We need the lower closure for a hobby servo, 500,000 a year. It shuts in the motor and board and lets the lead out. Datum: output axis X = Y = 0, Z up from the servo's nominal underside, mm. Nothing may go below Z −1.5.

Above is the middle section: rim Z 8, outline 11.74 x 23.11 centred at Y −5.685. Its lips, 0.4 thick and 0.5 deep, start 0.5 inside that outline, at X ±2.8 on the motor end and Y −7 to 2.8 on both sides.

The motor is 10 across and 8 over flats facing ±Y, at Y −11.8. It ends at Z 2.3, its 3.6 boss at Z 1.6, and its tags, at X ±3.4, at Z 1.4. The board's underside is at Z 7.05, X ±4.8, Y −7.3 to 4.5, with its two +Y corners cut off 2.1 x 2.1. A horn pushed on may load the board with 20 N; the motor is only pressed in.

Two 1.2 screws, heads 2.3 x 1, come from below at (4.67, 4.67) and (−4.67, −16.04). A 3.3 x 1.1 ribbon leaves at +Y under a 3.47-wide jaw through Y 5.37, Z 3.24, falling 40° outward. It must be gripped. The jaw is the foot of a tongue on the middle section, which stands at Y 4.72 to 5.87 and widens to 3.97 at the rim. Its wings, at Y 4.72 to 5.37, are 4.94 across at their foot, Z 4.7, and 5.29 at the rim.

The wall beside the motor is only about 0.7 mm, so the cover is moulded in stiff PBT-GF30, with mostly 0.9 mm elsewhere.

The floor lies at Z 0, and the lead end is chamfered 5 long by 3.6 high. The lead's notch there is open to the rim, so the cover slides up round a lead that is already soldered, and the mould needs no side core. Its flanks have 3° of draft, where the tool's halves shut on each other. The sill runs parallel to the jaw and 0.85 mm away, which squeezes the 1.1 mm cores.

Ribs on the side walls stop 0.15 mm under the board. A ring on the floor stands 0.3 mm under the motor's boss. They back the board under a push and the motor if its fit slips, without forcing either during assembly.

Four corner recesses take screw heads, and two are used. The heads stay above the floor, so the servo stands flat.

The part in FreeCAD (millimetres):

```python
"""Bottom cover."""

from math import asin, cos, degrees, radians, sin, tan
import FreeCAD as App
import Part
from FreeCAD import Vector

BODY_L = 23.11
BODY_W = 11.74
LOWER_SEAM = 8
UPPER_SEAM = 15.4
LEAD_END = BODY_W / 2
MOTOR_END = LEAD_END - BODY_L
MID_Y = (LEAD_END + MOTOR_END) / 2
CORNER_R = 0.4
SEAM_CHAMFER = 0.1
INSIDE_R = 0.25
DRAFT = 0.6
WALL = 0.9
LEAD_IN = 0.2
PLAY = 0.06  # a side, between parts that locate each other
BACKSTOP_GAP = 0.15  # round the board and under lips
WELL_Z = UPPER_SEAM - 0.35  # floor of a well in the top of the middle section
DECK_T = 0.75  # of the middle section, under that well
CEILING_Z = WELL_Z - DECK_T  # the motor's front face lies here
LIP_T = 0.4
LIP_H = 0.5
END_LIP_L = 5.6
SIDE_LIP = (-7, 2.8)  # from and to along Y
CHAMFER_L = 5
CHAMFER_H = 3.6
BOTTOM_R = 0.8
MOTOR_END_SEAT = 1.4
MOTOR_GAP = 0.3  # between the motor and the cover
BOARD_RIB = (0.8, 0.9)  # standing out from the wall, and wide
BOARD_RIB_Y = (-4.2, 1)
MOTOR_PAD_D = (3.4, 1.8)
WINDOW_W = 3.5
WINDOW_NIP = 0.85  # on cores of 1.1
WINDOW_SLANT = 40
WINDOW_WAY = Vector(0, cos(radians(WINDOW_SLANT)), -sin(radians(WINDOW_SLANT)))
WINDOW_ACROSS = WINDOW_WAY.cross(Vector(1, 0, 0))
JAW_BACK = 0.5  # from the end wall to where the jaw meets the chamfer
JAW = Vector(0, LEAD_END - JAW_BACK, CHAMFER_H * (1 - JAW_BACK / CHAMFER_L))
NOTCH_DRAFT = 3  # the mould's halves shut on each other along these flanks
WINGS_W, WINGS_Z = 4.7, 4.7  # they hold the tongue behind the cover's wall
SCREW_INSET = 1.2
SCREW_HOLE = 1.35
RECESS_R = 1.3
POST_R = 1.3
SCREW_X = BODY_W / 2 - SCREW_INSET
SCREW_SEATS = [(side * SCREW_X, y, z) for y, z in ((LEAD_END - SCREW_INSET, CHAMFER_H), (MOTOR_END + SCREW_INSET, MOTOR_END_SEAT)) for side in (1, -1)]
MESHES = ((0.2, 9, 49), (0.25, 9, 39), (0.4, 7, 23), (0.4, 7, 23))
PIN_Y = -MESHES[3][0] * sum(MESHES[3][1:]) / 2
MOTOR_Y = PIN_Y - MESHES[0][0] * sum(MESHES[0][1:]) / 2
MOTOR_D, MOTOR_FLATS, MOTOR_L = 10, 8, 12
MOTOR_REAR_BOSS = (3.6, 0.7)
BOARD_T = 0.8
BOARD_Y = (-7.3, 4.5)
BOARD_Z = LOWER_SEAM - BACKSTOP_GAP - BOARD_T


def outline(plan, z, inset=0):
    """Wire at the height z through the arcs of a plan, joined by lines.

    An arc is its centre, its radius (negative if hollow) and the outward directions at its ends.
    """
    arcs = []
    for x, y, radius, start, end in plan:
        r = radius - inset
        angles = [radians(a) for a in (start, (start + end) / 2, end)]
        arcs.append([Vector(x + r * cos(a), y + r * sin(a), z) for a in angles])
    edges = []
    for arc, following in zip(arcs, arcs[1:] + arcs[:1]):
        edges.append(Part.Arc(*arc).toShape())
        if arc[2].distanceToPoint(following[0]) > 1e-5:
            edges.append(Part.LineSegment(arc[2], following[0]).toShape())
    return Part.Wire(edges)


def drafted(plan, start, end, angle=DRAFT):
    """The plan extruded from the height start to the height end, narrowing on the way."""
    inset = abs(end - start) * tan(radians(angle))
    return Part.makeLoft([outline(plan, start), outline(plan, end, inset)], True, True)


def drafted_slab(x, y, size_x, size_y, start, end, flank_draft=DRAFT):
    """A rectangle round x, y extruded from start to end, narrowing on the way."""
    wires = []
    for z in (start, end):
        dx = size_x / 2 - abs(z - start) * tan(radians(flank_draft))
        dy = size_y / 2 - abs(z - start) * tan(radians(DRAFT))
        points = [Vector(x + i * dx, y + j * dy, z) for i, j in ((1, 1), (-1, 1), (-1, -1), (1, -1))]
        wires.append(Part.makePolygon(points + points[:1]))
    return Part.makeLoft(wires, True, True)


def rounded_rectangle(x, y, size_x, size_y, radius):
    dx, dy = size_x / 2 - radius, size_y / 2 - radius
    return [
        (x + dx, y + dy, radius, 0, 90),
        (x - dx, y + dy, radius, 90, 180),
        (x - dx, y - dy, radius, 180, 270),
        (x + dx, y - dy, radius, 270, 360),
    ]


def case_plan():
    return rounded_rectangle(0, MID_Y, BODY_W, BODY_L, CORNER_R)


def corner_patch(x, y, radius):
    """The corner of the case round the screw at x, y, reaching past both walls."""
    reach = SCREW_INSET
    size = 2 * (reach + radius)
    return rounded_rectangle(x + (reach if x > 0 else -reach), y + (reach if y > MID_Y else -reach), size, size, radius)


def room_plan():
    """Inside of the walls, less the four screw posts, with every corner rounded."""
    reach = POST_R + CORNER_R
    tilt = degrees(asin((WALL + CORNER_R - SCREW_INSET) / reach))
    plan = []
    for turn, i in ((0, 0), (90, 1), (180, 3), (270, 2)):
        x, y, _ = SCREW_SEATS[i]
        low, high = turn + tilt, turn + 90 - tilt
        plan += [
            (x - reach * cos(radians(high)), y - reach * sin(radians(high)), CORNER_R, turn, high),
            (x, y, -POST_R, high, low),
            (x - reach * cos(radians(low)), y - reach * sin(radians(low)), CORNER_R, low, turn + 90),
        ]
    return plan


def lips(height, play=0):
    """The three lips by which the middle case enters the cover; the tongue stands for a fourth."""
    thick = LIP_T + 2 * play
    z = LOWER_SEAM - height
    side_l = SIDE_LIP[1] - SIDE_LIP[0] + 2 * play
    side_x = BODY_W / 2 - WALL - play
    return [
        Part.makeBox(END_LIP_L + 2 * play, thick, height, Vector(-END_LIP_L / 2 - play, MOTOR_END + WALL - LIP_T - play, z)),
        Part.makeBox(thick, side_l, height, Vector(side_x, SIDE_LIP[0] - play, z)),
        Part.makeBox(thick, side_l, height, Vector(-side_x - thick, SIDE_LIP[0] - play, z)),
    ]


def notch_slab(width, inner, outer, bottom):
    """A slab that hangs from the lower seam between two Y, drafted like the walls; its flanks close in to the width at the sill."""
    spread = (LOWER_SEAM - JAW.z + WINDOW_NIP) * tan(radians(NOTCH_DRAFT))
    return drafted_slab(0, (inner + outer) / 2, width + 2 * spread, outer - inner, LOWER_SEAM, bottom, NOTCH_DRAFT)


def chamfer_plane(inset=0):
    """The bottom chamfer, or a plane so far inside it; it faces into the case."""
    normal = Vector(0, -CHAMFER_H, CHAMFER_L).normalize()
    return App.Placement(Vector(0, LEAD_END, CHAMFER_H) + normal * inset, App.Rotation(Vector(0, 0, 1), normal))


def clamp_plane(below=0):
    """The tongue's jaw, or a plane so far under it; it faces up."""
    return App.Placement(JAW + WINDOW_ACROSS * below, App.Rotation(Vector(0, 0, 1), WINDOW_ACROSS * -1))


def split(shape, plane):
    """What lies on the side that the plane faces."""
    size = 4 * BODY_L
    side = Part.makeBox(size, size, size, Vector(-size / 2, -size / 2, 0))
    return shape.common(side.transformed(plane.toMatrix()))


def motor_room(grow, depth):
    """Drafted room for the motor, down from the lower seam."""
    radius = MOTOR_D / 2 + grow
    cone = Part.makeCone(radius, radius - depth * tan(radians(DRAFT)), depth, Vector(0, MOTOR_Y, LOWER_SEAM), Vector(0, 0, -1))
    # The cone's seam is turned to where the flats cut it off
    cone = cone.rotated(Vector(0, MOTOR_Y, 0), Vector(0, 0, 1), 90)
    return cone.common(drafted_slab(0, MOTOR_Y, 2 * MOTOR_D, MOTOR_FLATS + 2 * grow, LOWER_SEAM, LOWER_SEAM - depth))


def screw_way(x, y, wide, narrow):
    """A clearance hole from a drafted core pin, between the heights of its wide and its narrow end."""
    length = abs(narrow - wide)
    return Part.makeCone(SCREW_HOLE / 2 + length * tan(radians(DRAFT)), SCREW_HOLE / 2, length, Vector(x, y, wide), Vector(0, 0, narrow - wide))


def cover_outside():
    """The cover as a block, with its chamfer, the four recesses for screw heads and its rounded bottom edges."""
    body = drafted(case_plan(), LOWER_SEAM, 0)
    body = body.makeChamfer(SEAM_CHAMFER, [e for e in body.Edges if e.CenterOfMass.z > LOWER_SEAM - 0.001])
    body = split(body, chamfer_plane())
    for x, y, seat in SCREW_SEATS:
        body = body.cut(drafted(corner_patch(x, y, RECESS_R), 0, seat))
    floor = [e for e in body.Edges if abs(e.CenterOfMass.z) < 0.001]
    # The two long sides and the motor's end
    rounded = [e for e in floor if e.BoundBox.YLength > BODY_L / 2 or e.CenterOfMass.y < MOTOR_END + 0.2]
    return body.makeFillet(BOTTOM_R, rounded)


motor_z = CEILING_Z - MOTOR_L
cover = cover_outside()

# Room for motor and board, with the board's backstops
room = drafted(room_plan(), LOWER_SEAM, WALL)
room = room.makeFillet(INSIDE_R, [e for e in room.Edges if abs(e.CenterOfMass.z - WALL) < 0.001])
room = split(room, chamfer_plane(WALL))
for x, y, seat in SCREW_SEATS:
    room = room.cut(drafted(corner_patch(x, y, RECESS_R + WALL - 0.1), 0, seat + WALL - 0.1))
room = room.fuse(motor_room(3 * PLAY, LOWER_SEAM - motor_z + MOTOR_GAP)).removeSplitter()
room = room.multiFuse(lips(LIP_H + BACKSTOP_GAP, PLAY)).removeSplitter()
stop_y = BOARD_Y[0] - BACKSTOP_GAP - BOARD_RIB[1] / 2
for y, top in (*((y, BOARD_Z - BACKSTOP_GAP) for y in BOARD_RIB_Y), (stop_y, LOWER_SEAM - LEAD_IN)):
    for side in (1, -1):
        room = room.cut(drafted_slab(side * (BODY_W / 2 - WALL), y, 2 * BOARD_RIB[0], BOARD_RIB[1], 0, top))
cover = cover.cut(room)

# The lead's notch, down to its slanting sill, and the rebate for the tongue's wings
notch = split(notch_slab(WINDOW_W, LEAD_END - 3 * WALL, LEAD_END + WALL, MOTOR_END_SEAT), clamp_plane(WINDOW_NIP))
wings = notch_slab(WINGS_W + 2 * PLAY, LEAD_END - 2 * WALL, LEAD_END - WALL + LIP_T + PLAY, WINGS_Z - BACKSTOP_GAP)
cover = cover.cut(notch.fuse(wings).removeSplitter())

# Ring that backs the motor's press fit
pad_h = motor_z - MOTOR_REAR_BOSS[1] - MOTOR_GAP - WALL
pad_base = Vector(0, MOTOR_Y, WALL)
pad = Part.makeCylinder(MOTOR_PAD_D[0] / 2, pad_h, pad_base).cut(Part.makeCylinder(MOTOR_PAD_D[1] / 2, pad_h, pad_base))
cover = cover.fuse(pad).removeSplitter()

# Screw holes
for x, y, seat in SCREW_SEATS:
    cover = cover.cut(screw_way(x, y, LOWER_SEAM, seat))

result = cover.removeSplitter()
Part.show(result)
```
